Walls of a robot's electrical cabinet: front, one end and back. Datum: robot axis x = y = 0, floor z = 0.

- Outer faces at y = ±210 and x = 726. The neighbouring panels end at x = 109.
- Welded to a floor flange at z = 123, a roof whose underside is z = 983, and a 45° slope whose underside is x + z = 1,480. Inside, a partition at x = 152 to 154, which shuts the cabinet's open end, and a frame behind the door's opening, which carries the door's gasket, are welded to the walls too.
- Door in the front: x 203 to 680, z 168 to 957, its upper corner toward the end cut by 201 mm. It needs 3 mm of gap. Hinge screws M5 at x = 186.5, z = 252, 278, 788 and 814.
- Back: two filter units, 108 mm square, at (x, z) = (560, 210) and (300, 870), with M4 screws ±66 mm from each middle. Device plate of 17 kg on M6 screws at x = 240 and 640, z = 295 and 745.
- Drain for a Ø8 plug, low in the front.
- Dust, drips, bumps. 100 a year.

Water and dust come in at seams, so I make the three walls from one sheet, about 1.63 m long when flat. That leaves no upright joint at the corners, which are rolled to an outside radius of 20 mm and are kinder to people who walk into them.

DC01 of 2 mm bends and welds easily, and the roof, flange and slope welded round its edges stiffen it. All openings are cut by laser while the sheet is flat. They must therefore keep clear of the bends: the door's opening ends at x = 683, 23 mm before the corner begins, and the Ø8 drain at (694, 132) ends 8 mm before it.

The lower filter opening in the back begins at z = 154, so the drain has to lie below that. Beside the door's lower corner, at z = 171, its lower edge would be 44 mm above the flange and 13 mm above the filter opening, and water would reach the filter first. At z = 132 its lower edge is 26 mm below that opening, with 5 mm of sheet left under the hole. With the plug out, all water runs off but the last 5 mm above the flange.

The door's opening follows its outline with the 3 mm gap. The filter units get 112 mm square holes, 2 mm larger on each side. Hinges and device plate are held by screws through plain holes, since 2 mm is too thin for a useful thread.

The model, in CadQuery:

```python
"""Shell."""

import math
import cadquery as cq

CLEAR = {3: 3.4, 4: 4.5, 5: 5.5, 6: 6.6, 8: 9, 10: 11, 12: 13.5}
BASE_H = 120
SHEET = 2
CAB_X1 = 726
CAB_HALF = 210
ROOF = 985
CORNER = 20
SLOPE_X = 498  # the slope falls from here at 45 degrees
SEAM_X, SEAM = (-87, 110), 2
RIM_T = 3
WALL_Z0, WALL_Z1 = BASE_H + RIM_T, ROOF - SHEET
DOOR_X0, DOOR_X1, DOOR_Z0, DOOR_Z1, DOOR_CUT = 203, 680, 168, 957, 201
DOOR_GAP = 3
HINGE_Z = (265, 801)
HINGE_HOLE = (15, 13)
HINGE_X = DOOR_X0 - DOOR_GAP / 2
DRAIN = (694, 132, 8)  # low in the front wall, plugged; it keeps clear of the corner's bend, and lies below the lower filter opening
FAN_AT, FAN_CUT, FAN_SCREW = ((560, 210), (300, 870)), 112, 66  # fan and outlet in the back wall: x, z
MOUNT_AT = (440, 520)
MOUNT_POSTS = (200, 225)


def corners(x, y, at=(0, 0)):
    return [(at[0] + a * x, at[1] + b * y) for a in (-1, 1) for b in (-1, 1)]


ROOT2 = math.sqrt(2)
FRONT = cq.Workplane("XZ", origin=(0, -CAB_HALF, 0))
BACK = cq.Workplane("XZ", origin=(0, CAB_HALF, 0))  # its Z looks into the cabinet
DOOR_OUTLINE = [(DOOR_X0, DOOR_Z0), (DOOR_X1, DOOR_Z0), (DOOR_X1, DOOR_Z1 - DOOR_CUT), (DOOR_X1 - DOOR_CUT, DOOR_Z1), (DOOR_X0, DOOR_Z1)]
SHELL_X0 = SEAM_X[1] + SEAM / 2
UNDER_SLOPE = SLOPE_X + ROOF - SHEET * ROOT2  # x + z on the slope's underside


def hinge_spots(side):
    return [(HINGE_X + side * HINGE_HOLE[0], z + k * HINGE_HOLE[1]) for z in HINGE_Z for k in (-1, 1)]


def make_shell():
    """Front wall, control end and back wall in one sheet, with rolled corners."""
    side = [(SHELL_X0, WALL_Z0), (CAB_X1 + 10, WALL_Z0), (CAB_X1 + 10, UNDER_SLOPE - CAB_X1 - 10), (UNDER_SLOPE - WALL_Z1, WALL_Z1), (SHELL_X0, WALL_Z1)]
    within = (
        cq.Workplane("XZ")
        .polyline(side)
        .close()
        .extrude(2 * CAB_HALF, both=True)
        .edges("|Y")
        .edges(">Z")
        .edges(">X")
        .fillet(4)
    )
    block = (
        cq.Workplane("XY")
        .box(CAB_X1 - SHELL_X0, 2 * CAB_HALF, ROOF, centered=(False, True, False))
        .translate((SHELL_X0, 0, 0))
        .edges("|Z and >X")
        .fillet(CORNER)
        .intersect(within)
    )

    # the upright outer faces, without the open end, thickened inward
    walls = block.faces().filter(
        lambda f: abs(f.normalAt().z) < 1e-4 and f.Center().x > SHELL_X0 + 1
    )
    shell = cq.Workplane("XY").newObject([f.thicken(-SHEET) for f in walls.vals()]).combine()

    door = (
        FRONT.polyline(DOOR_OUTLINE)
        .close()
        .offset2D(DOOR_GAP, "intersection")
        .extrude(-SHEET)
        .edges("|Y")
        .fillet(2)
    )
    shell = shell.cut(door)

    for at in FAN_AT:
        opening = BACK.center(*at).rect(FAN_CUT, FAN_CUT).extrude(SHEET).edges("|Y").fillet(2)
        screws = BACK.pushPoints(corners(FAN_SCREW, FAN_SCREW, at)).circle(CLEAR[4] / 2).extrude(SHEET)
        shell = shell.cut(opening).cut(screws)

    hinges = FRONT.pushPoints(hinge_spots(-1)).circle(CLEAR[5] / 2).extrude(-SHEET)
    mounts = BACK.pushPoints(corners(*MOUNT_POSTS, MOUNT_AT)).circle(CLEAR[6] / 2).extrude(SHEET)
    drain = FRONT.pushPoints([DRAIN[:2]]).circle(DRAIN[2] / 2).extrude(-SHEET)
    return shell.cut(hinges).cut(mounts).cut(drain)


result = make_shell()
```
